Two of these per machine, 600 a year, join the carrying handle of a spraying drone to the battery guides below it. Measured from the grip's axis, x forward and z up, the handle's bracket has M3 threads at (7, −43), (24, −44) and (16, −52), and the guide has M3 inserts at (7, −141) and (35, −144). Both offer flat outer faces in one vertical plane. The canopy's edge stands 7 mm outside that plane, and screw heads must fit in the gap too. One post carries half of a full machine, 118 N, and it lives outdoors in spray.

Both seats lie in one plane and only 7 mm is free outside it, so the post is a flat plate: 4 mm 6061, laser-cut, tumbled and anodised. With low button heads it takes up 5.7 mm.

It is 45 mm wide and 119 mm high, just enough to surround both groups of holes, with one upper corner cut off. Four windows take 17 g out of 56 g. They leave three uprights of 5, 6 and 5 mm, so 118 N pulls on 64 mm², under 2 MPa. The grip lies 21.5 mm behind the post's middle, which adds 2.5 N m. The outer uprights, 40 mm apart, take that as about 63 N each, still small. Strength doesn't set the thickness; 4 mm keeps the open lattice stiff when someone swings the machine by its handle. The holes are 3.4 mm, and since the plate is flat, one part serves both sides.

CAD program (CadQuery, mm):

```python
"""Handle post, drawn lying flat: x is forward, y is up and z is its thickness, with the origin on the grip's axis.

The constants give x and height from the whole machine's origin; from_grip() counts them from the grip.
"""

import cadquery as cq

CLEAR = {3: 3.4, 4: 4.5, 5: 5.5}  # clearance holes by thread
POST_T, POST_X, POST_Z = 4, (-3, 42), (513, 632)
POST_FOOT_SCREWS, POST_HEAD_SCREWS = [(5, 527), (33, 524)], [(5, 625), (22, 624), (14, 616)]
GRIP_AT = (-2, 668)


def from_grip(points):
    return [(x - GRIP_AT[0], z - GRIP_AT[1]) for x, z in points]


(x0, x1), (z0, z1) = POST_X, POST_Z
middle = (x0 + x1) / 2
post = (
    cq.Workplane("XY")
    .polyline(from_grip([(x0, z0), (x1, z0), (x1, 602), (x1 - 11, z1), (x0, z1)]))
    .close()
    .extrude(POST_T)
    .edges("|Z")
    .fillet(4)
)
for low, high in ((536, 556), (563, 598)):
    for left, right in ((x0 + 5, middle - 3), (middle + 3, x1 - 5)):
        (u0, v0), (u1, v1) = from_grip([(left, low), (right, high)])
        window = (
            cq.Workplane("XY")
            .box(u1 - u0, v1 - v0, POST_T, centered=False)
            .edges("|Z")
            .fillet(3)
            .translate((u0, v0, 0))
        )
        post = post.cut(window)
post = (
    post.faces(">Z")
    .workplane(origin=(0, 0, 0))
    .pushPoints(from_grip(POST_FOOT_SCREWS + POST_HEAD_SCREWS))
    .hole(CLEAR[3])
)

result = post
```
